Two of these carry the rings of a fan's finger guard, so we need 120,000 a year. Each ties two neighbouring corners of the fan to the middle of the guard; the second is turned by 180°.

Datum: the fan's axis, with z = 0 at its inlet face. The fixing holes are at x, y = ±41.25 mm and take push rivets with a 4.3 mm shank and a 7.2 mm head. The air inlet reaches out to radius 48.7 mm in the corners.

Six rings of 1.6 mm steel wire are welded on, at mean radii of 7.8, 15.1, 22.4, 29.7, 37.0 and 44.3 mm, with their centres at z = 3.1. No opening may let a 6.5 mm rod through, and that includes the one inside the smallest ring.

A finger pushes with 30 N in the middle. The wheel turns 4.3 mm behind the rings.

The rings are steel and get welded, so the rib is wire too: low-carbon C10C, 1.8 mm thick, bent in one run from eyelet to eyelet. The finished guard is plated after welding.

Each end curls into an eyelet with a 4.6 mm hole, which passes the rivet's shank and lies under its head. The wire rests flat on the frame there, then steps up 3.6 mm so that it crosses outside the rings. It sinks 0.3 mm into each of them at the weld.

In the middle the wire turns 90° on a 7.2 mm radius and passes 3 mm from the axis. With its twin opposite, it divides the 14 mm hole of the smallest ring into openings under 6 mm.

The tightest bends have an inside radius of 1.8 mm, one wire thickness. Under 30 N I expect up to 3.5 mm of sag, which leaves 0.8 mm to the wheel. With no help from the rings the wire would reach about 700 MPa, past its yield, so it may stay bent or sag further. The push needs a test on a welded guard before the rib is released. If the guard stays bent or touches the wheel, 2.2 mm wire brings the same sum down to 1.5 mm and 380 MPa; the eyelets must then grow to keep their 4.6 mm hole, and the rivets must grip 0.4 mm more.

The part in FreeCAD (millimetres):

```python
"""Guard rib. Here z = 0 is the wire's centre line at the eyelets, 0.9 mm outside the fan's inlet face."""

import FreeCAD as App
import Part
from FreeCAD import Vector
from math import acos, cos, degrees, radians, sin, sqrt

HOLE_PITCH = 82.5
RIB_WIRE_D = 1.8
EYE_R, EYE_CURL, KINK_R, STEP_AT, STEP_ANGLE, STEP_H, VEE_R = 3.2, 295, 2.7, 46.5, 55, 3.6, 7.2


def polar(r, angle):
    return Vector(r * cos(radians(angle)), r * sin(radians(angle)), 0)


def turned(u, v, angle):
    """The unit vector u turned by an angle towards v, which is square to it."""
    return u * cos(radians(angle)) + v * sin(radians(angle))


def rib_run():
    """A guard rib's wire from eyelet to eyelet: its start, its heading, the side of its first bend, and its moves."""
    kink, slope = degrees(acos(KINK_R / (KINK_R + EYE_R))), radians(STEP_ANGLE)
    riser = (STEP_H - 2 * KINK_R * (1 - cos(slope))) / sin(slope)
    foot = HOLE_PITCH / sqrt(2) - (KINK_R + EYE_R) * sin(radians(kink)) - STEP_AT - 2 * KINK_R * sin(slope) - riser * cos(slope)
    eye, neck, leg = ("BEND", EYE_CURL, EYE_R), ("BEND", kink, KINK_R), ("FEED", STEP_AT - VEE_R)
    step = [("BEND", STEP_ANGLE, KINK_R), ("FEED", riser), ("TURN", 180), ("BEND", STEP_ANGLE, KINK_R)]
    moves = [eye, ("TURN", 180), neck, ("FEED", foot), ("TURN", -90), *step, leg, ("TURN", -90), ("BEND", 90, VEE_R),
             leg, ("TURN", 90), *step, ("FEED", foot), ("TURN", -90), neck, ("TURN", 180), eye]
    angle = 135 + kink - EYE_CURL
    heading, toward = polar(1, angle), polar(1, angle + 90)
    return Vector(HOLE_PITCH / 2, -HOLE_PITCH / 2, 0) - toward * EYE_R, heading, toward, moves


at, heading, toward, moves = rib_run()
profile = Part.Wire(Part.makeCircle(RIB_WIRE_D / 2, at, heading))

edges = []
for word, size, *radius in moves:
    if word == "FEED":
        end = at + heading * size
        edges.append(Part.LineSegment(at, end).toShape())
        at = end
    elif word == "TURN":
        toward = turned(toward, heading.cross(toward), size)
    else:
        centre = at + toward * radius[0]
        middle, end = [centre - turned(toward, heading * -1, size * part) * radius[0] for part in (0.5, 1)]
        edges.append(Part.Arc(at, middle, end).toShape())
        at = end
        heading, toward = turned(heading, toward, size), turned(toward, heading * -1, size)

result = Part.Wire(edges).makePipeShell([profile], True, False)
Part.show(result)
```
